At the foot of a driverless sweeper's nose, a bumper must meet obstacles first and press a rubber safety edge. Depths count forward from an upright steel plate, heights from the floor. The edge is 160 mm wide, 13 mm high and 22 mm deep, centred at 127 mm. Two sleeves, 7 mm across, slide through the plate 100 mm each side of centre, 128 mm high; at rest they end at 31 mm, and 4.2 mm tapping screws run through them. The plate is 120 to 132 mm high at its ends, 144 mm from centre. The front panel begins at 139 mm height and reaches 65 mm forward. Travel is 8 mm; stalled wheels can push with 650 N. 1,500 a year.

It has to lead the panel by more than its travel, so its nose stands 77 mm forward: 12 mm ahead at rest, and still 4 mm ahead when pushed in. The curved shape suits moulding in ABS, as a hollow band about 465 mm wide and 27 mm high with 3 mm walls, open to the rear.

Everything that works with the plate is moulded inside. Two bosses sit on the sleeves' ends and take the screws. Four ribs reach back to 21.5 mm and squeeze the safety edge by 0.5 mm, so that it feels a touch at once.

Two more ribs, 134 mm from the centre, end 8 mm from the plate and stop the travel before the edge is crushed. Each is 1.8 mm thick and meets the plate over 12 mm. A post met off centre can put the whole push on one of them: 650 N / 22 mm² = 30 MPa, while ABS yields at about 40 MPa. The band's floor and roof hold these ribs along their length.

CAD program (CadQuery, mm):

```python
"""Bumper. Forward is -y, and the steel plate's front face lies at y = -500; z counts from the floor."""

import math
import cadquery as cq

SIDES = (1, -1)
PILOT_D = 3.4
BOSS_D = 7.6


def tan(degrees):
    return math.tan(math.radians(degrees))


SILL_Z = 110
PANEL_OUTLINE = [(236, 85), (209, 270)]
PANEL_WALL, BUMPER_Z, PANEL_SEAT_Y = 3, 137, -500
BUMPER_ROWS = [(100, -577, (216, -502), (242, -446)), (131, -577, (212, -503), (238, -450)), (140, -568, (207, -497), (233, -446))]
BUMPER_TRAVEL = 8
BUMPER_SLEEVE = (4.3, 7, 35)
EDGE_SIZE = (160, 13, 22)
EDGE_PRELOAD = 0.5
BUMPER_BOSSES, BUMPER_PRESSERS, BUMPER_STOPS = [(s * 100, 128) for s in SIDES], (-66, -22, 22, 66), (-134, 134)  # its bosses and ribs


def nose(inset=0):
    sections = []
    for z, front, (x1, y1), (x2, y2) in BUMPER_ROWS:
        x1, y1 = x1 - 0.78 * inset, y1 + 0.66 * inset
        x2, y2 = x2 - 0.88 * inset, y2 + 0.48 * inset
        x2, y2 = x2 + (x2 - x1) * 0.5, y2 + (y2 - y1) * 0.5
        sections.append(
            cq.Workplane("XY", origin=(0, 0, z))
            .moveTo(-x1, y1)
            .threePointArc((0, front + inset), (x1, y1))
            .lineTo(x2, y2)
            .lineTo(-x2, y2)
            .close()
            .val()
        )
    return cq.Workplane(obj=cq.Solid.makeLoft(sections, True))


def behind_nose():
    """All that lies behind the rim of panel and bumper."""
    def section(z, front, x, y):
        return (
            cq.Workplane("XY", origin=(0, 0, z))
            .moveTo(-x, y)
            .threePointArc((0, front), (x, y))
            .lineTo(400, y)
            .lineTo(400, -340)
            .lineTo(-400, -340)
            .lineTo(-400, y)
            .close()
            .val()
        )
    return cq.Workplane(obj=cq.Solid.makeLoft([section(40, -533, 262, -414), section(520, -508, 180, -478)], True))


def panel_edge(inset):
    """The panel's outline between sill and bumper top, drafted toward the nose."""
    (x0, z0), (x1, z1) = PANEL_OUTLINE
    slope = (x0 - x1) / (z1 - z0)

    def section(inset):
        low, high = SILL_Z + inset, BUMPER_Z - inset
        a, b = [x0 - (z - z0) * slope - inset * math.hypot(1, slope) for z in (low, high)]
        return (
            cq.Sketch()
            .polygon([(-a, low), (a, low), (b, high), (-b, high), (-a, low)])
            .vertices()
            .fillet(6 - inset)
        )

    start, end = 400, 580
    rear = section(inset - 1.2)
    front = section(inset - 1.2 + (end - start) * tan(0.6))
    return (
        cq.Workplane("XZ", origin=(0, -start, 0))
        .placeSketch(rear, front.moved(cq.Location(cq.Vector(0, 0, end - start))))
        .loft(ruled=True)
    )


def rib(x, gap):
    """A rib that widens toward the nose."""
    rear, front = PANEL_SEAT_Y - gap, BUMPER_ROWS[0][1]
    a = 1.8 / 2
    b = a + (rear - front) * tan(0.5)
    return (
        cq.Workplane("XY", origin=(x, 0, SILL_Z))
        .polyline([(-a, rear), (-b, front), (b, front), (a, rear)])
        .close()
        .extrude(BUMPER_Z - SILL_Z)
        .intersect(panel_edge(PANEL_WALL - 1))
    )


outside = nose().intersect(panel_edge(0))
room = nose(PANEL_WALL).intersect(panel_edge(PANEL_WALL)).union(behind_nose())
for places, gap in ((BUMPER_PRESSERS, EDGE_SIZE[2] - EDGE_PRELOAD), (BUMPER_STOPS, BUMPER_TRAVEL)):
    for x in places:
        room = room.cut(rib(x, gap))

PLATE_T = 4
piece = outside.cut(room)

# Bosses that stand on a plane and rise into a wall, and their pilot holes
boss_y = PANEL_SEAT_Y - (BUMPER_SLEEVE[2] - PLATE_T)
length = 40
boss_r = (BOSS_D - 0.4) / 2
core_r = (PILOT_D + 0.2) / 2 - length * tan(0.5)
for x, z in BUMPER_BOSSES:
    boss = cq.Solid.makeCone(
        boss_r, boss_r + length * tan(0.6), length,
        cq.Vector(x, boss_y, z), cq.Vector(0, -1, 0),
    )
    core = cq.Solid.makeCone(
        core_r, core_r + (length + 1) * tan(0.5), length + 1,
        cq.Vector(x, boss_y - length, z), cq.Vector(0, 1, 0),
    )
    piece = piece.union(cq.Workplane(obj=boss).intersect(nose(PANEL_WALL / 2)))
    piece = piece.cut(cq.Workplane(obj=core).intersect(nose(PANEL_WALL + 0.2)))

result = piece
```
